Please design the bottom member of a table's side frame. It joins two upright legs and carries the levelling feet. The legs are 50 x 30 x 1.5 steel tube, 50 mm in the frame's plane, with their lower ends cut at 45 degrees. Their outer faces are 615 mm apart.

Take the frame's lower rear outer corner as datum; it sits 12 mm above the floor. A 12 mm steel sleeve for a crossbar screw passes through the frame 15 mm forward of the datum and 15 mm above it. Each foot screws into an M8 rivet nut, 11 mm across and 14 mm deep, with a 15 mm flange. The feet should stand as far apart as they can, because the table must not tip.

One foot may carry 610 N. The frame is welded as a closed loop and powder coated, for indoor use. We need 1,200 a year.

The rail continues the legs' section, 50 x 30 x 1.5 in S235, so that the corners meet wall to wall. It is sawn 615 mm long with a 45 degree mitre at each end.

Two 11.2 mm holes in the lower wall take the rivet nuts and leave room for the powder. They are 30 mm from each end. The nut's body then starts 24.5 mm from the rear face and the sleeve ends at 21 mm, so 3.5 mm is left between them; at 20 mm they would collide. The foot also stands only 5 mm from the leg's middle line, so 610 N bends the rail by just 3 N·m. These holes are drilled before welding and let the closed loop breathe while it is welded.

The sleeve's centre falls exactly on the rear mitre, so the rail has half of its 12.2 mm hole. That hole is drilled after welding, through both tubes at once, and chamfered to 14 mm for the weld.

The part in FreeCAD (millimetres):

```python
"""Floor rail."""

import FreeCAD as App
import Part
from FreeCAD import Vector

DEPTH = 615
TUBE_W, TUBE_H, TUBE_R = 50, 30, 2
TUBE_WALL = 1.5
FOOT_INSET = 30
RIVET_NUT_HOLE = 11.2
SLEEVE_HOLE = 12.2
WELD_CHAMFER = 14
BAR_BOLT_PITCH = 20
FEET_ALONG = (FOOT_INSET, DEPTH - FOOT_INSET)

# The sleeve hole that lies on the rear mitre.
SLEEVE_AT = Vector(TUBE_H / 2, TUBE_W / 2 - BAR_BOLT_PITCH / 2, 0)


def tube_bar(width, height, radius):
    bar = Part.makeBox(
        DEPTH, width, height, Vector(0, (TUBE_W - width) / 2, -height / 2)
    )
    long_edges = [e for e in bar.Edges if e.BoundBox.XLength > DEPTH / 2]
    return bar.makeFillet(radius, long_edges)


outline = [(0, 0), (DEPTH, 0), (DEPTH - TUBE_W, TUBE_W), (TUBE_W, TUBE_W), (0, 0)]
mitres = Part.Face(
    Part.makePolygon([Vector(x, y, -TUBE_H) for x, y in outline])
).extrude(Vector(0, 0, 2 * TUBE_H))

rail = (
    tube_bar(TUBE_W, TUBE_H, TUBE_R)
    .cut(tube_bar(TUBE_W - 2 * TUBE_WALL, TUBE_H - 2 * TUBE_WALL, TUBE_R - TUBE_WALL))
    .common(mitres)
)

# Countersunk at 90 degrees, so the cone is as deep as its radius.
sleeve_top = SLEEVE_AT + Vector(0, 0, TUBE_H / 2)
down = Vector(0, 0, -1)
sleeve = Part.makeCylinder(SLEEVE_HOLE / 2, TUBE_H / 2, sleeve_top, down).fuse(
    Part.makeCone(WELD_CHAMFER / 2, 0, WELD_CHAMFER / 2, sleeve_top, down)
)
rail = rail.cut(sleeve).cut(sleeve.mirror(Vector(0, 0, 0), Vector(0, 0, 1)))

for x in FEET_ALONG:
    rail = rail.cut(
        Part.makeCylinder(
            RIVET_NUT_HOLE / 2, 2 * TUBE_WALL, Vector(x, 0, 0), Vector(0, 1, 0)
        )
    )

result = rail.removeSplitter()
Part.show(result)
```
